- Scoops sand, straw and toy bales, 150 g at a time, for children from three years up.
- Datum: the carrier's pivot on the centreline, bucket rolled back. Millimetres; both sides alike.
- Ground: with the boom down, a plane 23.5 from the datum, which rises 13 degrees toward the front in this position. The floor must lie flat on it.
- Carrier: 3.75 mm studs, 39.15 to 42.15 out, at 10 ahead, 24 above, and at 10.8 ahead, 4 below. A square peg sits 6.1 to 8.2 ahead, 7 to 9.4 below.
- Grapple: hinge 27.5 ahead, 46.7 above; hubs 8.4 across, outer faces 31.75 out, 4.5 mm holes, with pairs of opposite grooves that must click. Its arms can spring inward.
- Grapple tines, 2.4 thick, come down at 0, 19.8, 39.6 and 54.2 out.
- Clear a path wider than 105.
- 100,000 a year.

The shell is 2 mm ABS and 120 mm wide. Its section opens toward the mouth, so one core draws out through it. A 22 mm curve joins floor and back, and the floor slopes 13 degrees to lie flat on the ground.

Six teeth, 8 mm wide and 18.8 mm apart, leave at least 2 mm beside every tine. They are blunt, for small hands.

Behind, two plates formed by slides carry the coupling. A hook drops over each upper stud, and the bucket swings back until a sprung strip, 1.8 mm thick with a 0.8 mm barb, clicks behind the peg. A tab on the strip frees it by hand.

On the top edge, two 2.5 mm lugs hold the grapple on ramped 4.25 mm studs that point inward. Each lug has two ribs on opposite sides of its stud for the hub's grooves. With a pair, the hub is pushed back on both sides of the stud. It still leans a little as the grapple's arm bends, so the front rib is 0.15 mm lower.

The model, in FreeCAD:

```python
"""Bucket. The origin is the middle of its curve, 35.5 ahead of the carrier's pivot and 6.7 above; x points back and z up.

CARRIER_AT, BUCKET_AT and GRAPPLE_AT are places on the whole loader; only the distances between them count here.
"""

import FreeCAD as App
import Part
from FreeCAD import Vector
from math import atan2, cos, degrees, radians, sin, tan


def polar(r, angle, at=(0, 0)):
    return at[0] + r * cos(radians(angle)), at[1] + r * sin(radians(angle))


def plus(a, b, k=1):
    return a[0] + k * b[0], a[1] + k * b[1]


def bearing(a, b):
    return degrees(atan2(b[1] - a[1], b[0] - a[0]))


def xyz(point, y=0):
    return Vector(point[0], y, point[1])


WALL, DRAFT, PLAY = 2, 0.6, 0.25
BORE = 4
HUB_BORE = 4.5
AXLE_D = HUB_BORE - PLAY
CARRIER_AT = (-167.5, 15.3)
BUCKET_AT = (-203, 22)
GRAPPLE_AT = (-195, 62)
COUPLING = [(-10, 24), (-10.8, -4)]
PEG = (-8.2, -6.1, -9.4, -7)  # the bucket's latch catches behind it
BUCKET_R, BUCKET_Y, FLOOR_SLOPE, FLOOR_L, BACK_SLOPE, BACK_L, BUCKET_PULL = 22, 60.2, 13, 31, 113, 26, 160
TEETH, TOOTH_PITCH, TOOTH_L, TOOTH_W = 6, 18.8, 6.5, 8
LIP = polar(-FLOOR_L, -FLOOR_SLOPE, polar(BUCKET_R, 270 - FLOOR_SLOPE))
BRIM, WAIST = (2, 35.8), [(-6.3, 25.8), (-4.6, 14), (-10.6, 0.2)]
HINGE, HINGE_LUG, HINGE_R = plus(GRAPPLE_AT, BUCKET_AT, -1), (32, 34.5), 3.8
HINGE_STUD = (28.7, 30.2)
HINGE_WAY = BUCKET_PULL - 90
CLICK_FLANK = 50
CLICK_RIBS = (BUCKET_PULL, 0.65), (BUCKET_PULL + 180, 0.8)  # angle, depth in the groove
HOOKS, HOOK_Y, HOOK_R = [plus(plus(p, CARRIER_AT), BUCKET_AT, -1) for p in COUPLING], (39.3, 41.9), 5.4
LATCH_AT = plus(plus((PEG[1] + PLAY, PEG[2] - 0.1), CARRIER_AT), BUCKET_AT, -1)  # the foot of its barb
LATCH_L, LATCH_T, LATCH_BARB, LATCH_TAB = 11.8, 1.8, 0.8, 3
LUG_MOULD = [polar(-12, BUCKET_PULL - 90, BRIM), BRIM, *(polar(r, BUCKET_PULL - 90, HINGE) for r in (-2.2, 8))], BUCKET_PULL
HINGE_HUB = 8.4


def prism(points, way):
    return Part.Face(Part.makePolygon([*points, points[0]])).extrude(way)


def pad(corners, y0, y1):
    """A side view through the corners, extruded on the near side from y0 to y1."""
    return prism([xyz(p, -y0) for p in corners], Vector(0, y0 - y1, 0))


def disc(centre, d, y0, y1):
    return Part.makeCylinder(d / 2, y1 - y0, xyz(centre, -y0), Vector(0, -1, 0))


def drafted(y0, y1, mould):
    """The room between y0 and y1, whose faces lean together by the draft on both sides of the parting line."""
    reach = min(40 * (y1 - y0), 90)
    lean = reach * tan(radians(DRAFT))
    section = [(0, y0), (reach, y0 + lean), (reach, y1 - lean), (0, y1), (-reach, y1 - lean), (-reach, y0 + lean)]
    prisms = []
    for a, b in zip(mould[0], mould[0][1:]):
        prisms.append(prism([xyz(polar(r, mould[1], a), -y) for r, y in section], xyz(plus(b, a, -1))))
    space = prisms[0]
    for other in prisms[1:]:
        space = space.fuse(other)
    return space


def stud(at, y0, y1, way, drop):
    """A pivot stud from y0 to y1; its end slopes back by drop toward the angle at which it enters."""
    u, v = polar(drop / AXLE_D, way)
    end = xyz(polar(AXLE_D / 2, way, at), -y1 - drop)
    return disc(at, AXLE_D, y1, y0).common(Part.makeCylinder(10, 20, end, Vector(-u, -1, -v)))


def lines(*points):
    return [Part.LineSegment(xyz(a), xyz(b)).toShape() for a, b in zip(points, points[1:])]


def arc(a, middle, b):
    return Part.Arc(xyz(a), xyz(middle), xyz(b)).toShape()


def scoop(r, back_l, brim, rounding):
    """The start of a side view: from the floor round the bottom, then up the back and over to the brim."""
    back = polar(r, BACK_SLOPE - 90)
    corner = polar(back_l, BACK_SLOPE, back)
    over = bearing(corner, brim)
    setback = rounding * tan(radians(over - BACK_SLOPE) / 2)
    start, end = polar(-setback, BACK_SLOPE, corner), polar(setback, over, corner)
    centre = polar(rounding, BACK_SLOPE + 90, start)
    return [
        arc(polar(r, 270 - FLOOR_SLOPE), polar(r, 270 + (BACK_SLOPE - FLOOR_SLOPE) / 2), back),
        *lines(back, start),
        arc(start, polar(rounding, (BACK_SLOPE + over) / 2 - 90, centre), end),
        *lines(end, brim),
    ]


def across(edges, y):
    """A side view within the edges, extruded from -y to y."""
    face = Part.Face(Part.Wire(edges))
    return face.translated(Vector(0, -y, 0)).extrude(Vector(0, 2 * y, 0))


def hook_cores():
    """The hook above, open downward; below, the slot that is open behind and the slit that frees the latch."""
    (top, low), r = HOOKS, BORE / 2
    y = HOOK_Y[0] - 0.5, 90
    hook = [plus(p, top) for p in ((-r, 0), (-r, -8), (8, -8), (8, -3.4), (r + 0.6, -3.4), (r, -2.2), (r, 0))]
    latch = [(-LATCH_L, 0), (0, 0), (0, LATCH_BARB), (0.4, LATCH_BARB), (2, -0.1), (LATCH_TAB + 1, -0.1)]
    jaw = [(9, 4), (4, 4), (0, r), (0, -r), (1.8, -r), (2.4, -r - 0.5)]
    slit = [(low[0] + 2.4, LATCH_AT[1] + 1), plus(LATCH_AT, (-LATCH_L, 1))]
    slot = [*(plus(p, LATCH_AT) for p in latch), *(plus(p, low) for p in jaw), *slit]
    return (
        pad(hook, *y)
        .fuse(disc(top, BORE, *y))
        .fuse(pad(slot, *y))
        .fuse(disc(low, BORE, *y))
        .fuse(disc(plus(LATCH_AT, (-LATCH_L, 0.5)), 1, *y))
    )


def click(angle, at, y, height):
    """A rib on a hinge lug, with its crest at y."""
    half = 0.1 + height / tan(radians(CLICK_FLANK))
    section = [(0, -0.1), (height, -half), (height, half), (0, 0.1)]
    return prism([xyz(polar(w, angle - 90, at), -y - h) for h, w in section], xyz(polar(HINGE_HUB / 2, angle)))


mouth, behind = (([polar(r, BUCKET_PULL - 90, polar(s, BUCKET_PULL)) for r in (-40, 45)], BUCKET_PULL) for s in (32, -8))
hook, low = HOOKS

# Hinge lug with its stud and ribs; coupling plate with a hook above and a latch below
lug_y = HINGE_LUG[0] - 1, HINGE_LUG[1] + 1
lug = (
    pad([BRIM, (14, 21), (17.5, 22.5), polar(HINGE_R, 28, HINGE), polar(HINGE_R, 172, HINGE)], *lug_y)
    .fuse(disc(HINGE, 2 * HINGE_R, *lug_y))
    .common(drafted(*HINGE_LUG, LUG_MOULD))
    .fuse(stud(HINGE, HINGE_LUG[0] + 1, HINGE_STUD[0], HINGE_WAY, HINGE_STUD[1] - HINGE_STUD[0]))
)
for angle, depth in CLICK_RIBS:
    rib = click(angle, HINGE, HINGE_LUG[0] - PLAY - depth, depth + PLAY + 0.1)
    lug = lug.fuse(rib.common(disc(HINGE, 2 * HINGE_R - 0.4, 0, HINGE_LUG[1])))

plate_y = HOOK_Y[0] - 1, HOOK_Y[1] + 1
latch = [plus(LATCH_AT, p) for p in ((-LATCH_L - 6.5, -LATCH_T), (LATCH_TAB, -LATCH_T), (LATCH_TAB, LATCH_BARB + 1))]
plate = pad([(10.5, 29.5), *latch, plus(low, (2, 4)), plus(hook, (-1.5, -8)), hook, polar(HOOK_R, 65, hook)], *plate_y)
heel = max(plate.Edges, key=lambda e: e.CenterOfMass.x - e.CenterOfMass.z)  # the lowest corner at the back
plate = (
    plate.makeFillet(0.8, [heel])
    .fuse(disc(hook, 2 * HOOK_R, *plate_y))
    .common(drafted(*HOOK_Y, behind))
    .cut(hook_cores())
)
fittings = [lug, plate]
fittings += [f.mirror(Vector(0, 0, 0), Vector(0, 1, 0)) for f in fittings]

# Shell, and the ribbed teeth on its lip
shell = across(
    [
        *scoop(BUCKET_R, BACK_L, BRIM, 2 * WALL),
        *lines(BRIM, WAIST[0]),
        arc(*WAIST),
        *lines(WAIST[2], polar(WALL, 90 - FLOOR_SLOPE, LIP), LIP, polar(BUCKET_R, 270 - FLOOR_SLOPE)),
    ],
    BUCKET_Y + 1,
).common(drafted(-BUCKET_Y, BUCKET_Y, mouth))
brim = polar(WALL, bearing(BRIM, WAIST[0]), BRIM)
floor = polar(BUCKET_R - WALL, 270 - FLOOR_SLOPE)
room = across(
    [
        *scoop(BUCKET_R - WALL, BACK_L - 0.9, brim, WALL),
        *lines(brim, polar(30, BUCKET_PULL - 5, brim), polar(-FLOOR_L - 5, -FLOOR_SLOPE, floor), floor),
    ],
    BUCKET_Y - WALL + 1,
).common(drafted(WALL - BUCKET_Y, BUCKET_Y - WALL, mouth))
bucket = shell.multiFuse(fittings).cut(room)

tip = TOOTH_W / 2 - TOOTH_L / tan(radians(82))
outline = [(0, -TOOTH_W / 2), (0, TOOTH_W / 2), (-TOOTH_L, tip), (-TOOTH_L, -tip)]
rib = pad([(0.5 - TOOTH_L, 1), (5, 1), (5, WALL), (0, WALL + 0.5), (0.5 - TOOTH_L, 1.5)], 1, 2.2)
tooth = (
    prism([Vector(x, y, 0) for x, y in outline], Vector(0, 0, WALL))
    .cut(pad([(0, WALL), (-TOOTH_L, WALL), (-TOOTH_L, 1.2)], -5, 5))
    .multiFuse([rib, rib.mirror(Vector(0, 0, 0), Vector(0, 1, 0))])
    .rotated(Vector(0, 0, 0), Vector(0, 1, 0), FLOOR_SLOPE)
)
teeth = [tooth.translated(xyz(LIP, (i - (TEETH - 1) / 2) * TOOTH_PITCH)) for i in range(TEETH)]

result = bucket.multiFuse(teeth).removeSplitter()
Part.show(result)
```
